- Covers the air outlet over an air-cooled petrol engine on an outdoor robot, and comes off for service.
- Datum: middle screw of the forward row, on the cover's deck.
- Forward row: three M5 nuts, at 0 and 260 mm either side.
- Rear row: three more at the same spacing, 937 mm aft and 173 mm up.
- The opening lies between two upright cheeks, 607 mm apart. Their lower edges run from 62 mm aft at deck level to 384 mm aft and 163 mm up, then level. No gap may show beneath the sheet.
- An exhaust stack, 48 mm across with a 54 mm tip, comes up through it 502 mm aft and 250 mm to the right. The engine rocks on rubber mounts.
- Hot air, rain and fumes; fingers must stay out of the fan. The nearest fan, on the oil cooler, is 220 mm below the sheet's level top.
- 60 a year.

Heat and exhaust fumes would soon spoil paint round the stack, so the sheet is 1.52 mm stainless 304, passivated and left bare. It is laser-cut flat with all its slots and then folded twice: a short foot on the deck, a slope of about 27°, and a level top. The two folds follow the cheeks' edges and also stiffen the sheet.

At 605 mm wide it has 1 mm of play beside each cheek. Fourteen slots of 300 × 10 mm in the slope and fourteen of 330 × 10 mm in the top give about 0.088 m² of open area. A finger can pass a 10 mm slot, for which ISO 13857 asks 80 mm to the nearest moving part; for the 14 mm gap round the stack it asks 120 mm. The nearest fan is 220 mm away, so fingers do not reach it.

The stack passes through a 76 mm hole. That leaves 14 mm round the pipe for the engine to rock, and 11 mm round its tip when the grille is lifted off. Six 5.5 mm holes take the M5 screws, so the whole sheet lifts off from outside.

The part in build123d (millimetres):

```python
"""Grille, in the robot's coordinates: x aft, y to the right, z up. The brief's datum is at (18, 0, 1220.52)."""

from math import radians, tan
from build123d import *

SKIN = 1.52
PANEL = 1.9
LID = 2.66
WALL = 3.04
PLATE = 4.76
BRACKET = 6.35
BEND = {SKIN: 2, PANEL: 2.5, LID: 3.5, WALL: 4, PLATE: 6, BRACKET: 11}
CLEAR = {3: 3.4, 4: 4.5, 5: 5.5, 6: 6.6, 8: 9, 10: 11, 12: 13.5, 20: 20.5, 22: 22.5}  # clearance holes
COVER_DECK = 1219
HUMP_TOP = 1427
HUMP_REAR = 952
HUMP_END = 1027
HUMP_KNEE = 1342
FIN_Y = 305
GRILLE_Z, GRILLE_FOOT, GRILLE_CREST = 1392, 55, 397
GRILLE_SCREWS = [(x, y, z) for x, z in ((18, COVER_DECK), (955, GRILLE_Z)) for y in (-260, 0, 260)]
STACK = (520, 250, 1402)
STACK_HOLE = 76
CUT = Mode.SUBTRACT
UP = (0, 0, 1)
RIGHT = (0, 1, 0)


def pierce(plane, d, points, reach=8):
    """Holes through the sheet that lies on plane."""
    with BuildSketch(plane) as marks:
        with Locations(*points):
            Circle(d / 2)
    extrude(marks.sketch, amount=reach, both=True, mode=CUT)


def edges_of(corners):
    return list(zip(corners, corners[1:] + corners[:1]))


def normal_of(corners):
    return sum((a.cross(b) for a, b in edges_of(corners)), Vector()).normalized()


def shared_edge(first, second):
    """An edge of each facet, where the two lie along one another."""
    for a, b in edges_of(first):
        way = (b - a).normalized()
        for c, d in edges_of(second):
            lo, hi = sorted(((c - a).dot(way), (d - a).dot(way)))
            if max((p - a).cross(way).length for p in (c, d)) < 1e-6 and min(hi, (b - a).length) - max(lo, 0) > 1:
                return a, way, (d - c).dot(way) > 0


def set_back(corners, start, inward):
    """What is left of a facet beyond the line where its bend begins."""
    kept = []
    for a, b in edges_of(corners):
        u, v = (a - start).dot(inward), (b - start).dot(inward)
        kept += [a] * (u >= 0) + ([a + (b - a) * (u / (u - v))] if u * v < 0 else [])
    return kept


def folded(t, metal, *facets, r=None):
    """Folded sheet. The facets are flat polygons on one face of it, and the metal lies toward `metal` from the first.
    Each later facet hangs on an earlier one by a bend along the edge that they share."""
    r, facets, bends = r or BEND[t], [[Vector(p) for p in f] for f in facets], []
    if normal_of(facets[0]).dot(Vector(metal)) < 0:
        facets[0].reverse()
    for k in range(1, len(facets)):
        j, (start, way, same) = next((j, e) for j in range(k) if (e := shared_edge(facets[j], facets[k])))
        if same:
            facets[k].reverse()
        bends.append((j, k, start, way))
    normals, zones = [normal_of(f) for f in facets], []
    for j, k, start, way in bends:
        into_j, into_k = normals[j].cross(way), way.cross(normals[k])
        inside = into_k.dot(normals[j]) < 0
        radius = r if inside else r + t
        back = radius * tan(radians(normals[j].get_angle(normals[k])) / 2)
        facets[j], facets[k] = set_back(facets[j], start + into_j * back, into_j), set_back(facets[k], start + into_k * back, into_k)
        zones.append((j, k, way, start + into_j * back, start + into_k * back, radius, 1 if inside else -1))
    solids = [Solid.extrude(Face(Wire.make_polygon(f)), n * t) for f, n in zip(facets, normals)]
    for j, k, way, on_j, on_k, radius, sign in zones:
        spans = [[(p - on).dot(way) for p in facets[i] if (p - on).cross(way).length < 1e-6] for i, on in ((j, on_j), (k, on_k))]
        lo, hi = max(map(min, spans)), min(map(max, spans))
        centre = on_j + way * lo - normals[j] * sign * radius
        rays = [n * sign for n in (normals[j], (normals[j] + normals[k]).normalized(), normals[k])]
        near, far = ([centre + n * length for n in rays] for length in (radius, radius + sign * t))
        section = Wire([Edge.make_three_point_arc(*near), Edge.make_line(near[2], far[2]), Edge.make_three_point_arc(*far[::-1]), Edge.make_line(far[0], near[0])])
        solids.append(Solid.extrude(Face(section), way * (hi - lo)))
    return solids[0].fuse(*solids[1:]).clean()


def strip(line, y0, y1):
    """The facets of a sheet that follows line, given as (x, z), from y0 to y1."""
    return [[(a[0], y0, a[1]), (b[0], y0, b[1]), (b[0], y1, b[1]), (a[0], y1, a[1])] for a, b in zip(line, line[1:])]


HUMP_BREAK = HUMP_REAR + (HUMP_END - HUMP_REAR) * (HUMP_TOP - GRILLE_Z) / (HUMP_TOP - HUMP_KNEE)

foot, crest = Vector(GRILLE_FOOT, 0, COVER_DECK + SKIN), Vector(GRILLE_CREST, 0, GRILLE_Z + SKIN)
way = (crest - foot).normalized()
with BuildPart() as grille:
    add(folded(SKIN, UP, *strip([(5, foot.Z), (foot.X, foot.Z), (crest.X, crest.Z), (HUMP_BREAK - 5, crest.Z)], 2.5 - FIN_Y, FIN_Y - 2.5)))
    with BuildSketch(Plane(foot, way, way.cross(Vector(RIGHT)))):
        with Locations(*[(180, y) for y in range(-273, 274, 42)]):
            SlotOverall(300, 10)
    extrude(amount=3, both=True, mode=CUT)
    with BuildSketch(Plane.XY.offset(crest.Z)):
        with Locations(*[(735, y) for y in range(-273, 274, 42)]):
            SlotOverall(330, 10)
        with Locations(STACK[:2]):
            Circle(STACK_HOLE / 2)
    extrude(amount=SKIN, mode=CUT)
    for x, y, z in GRILLE_SCREWS:
        pierce(Plane.XY.offset(z), CLEAR[5], [(x, y)])

result = grille.part
```
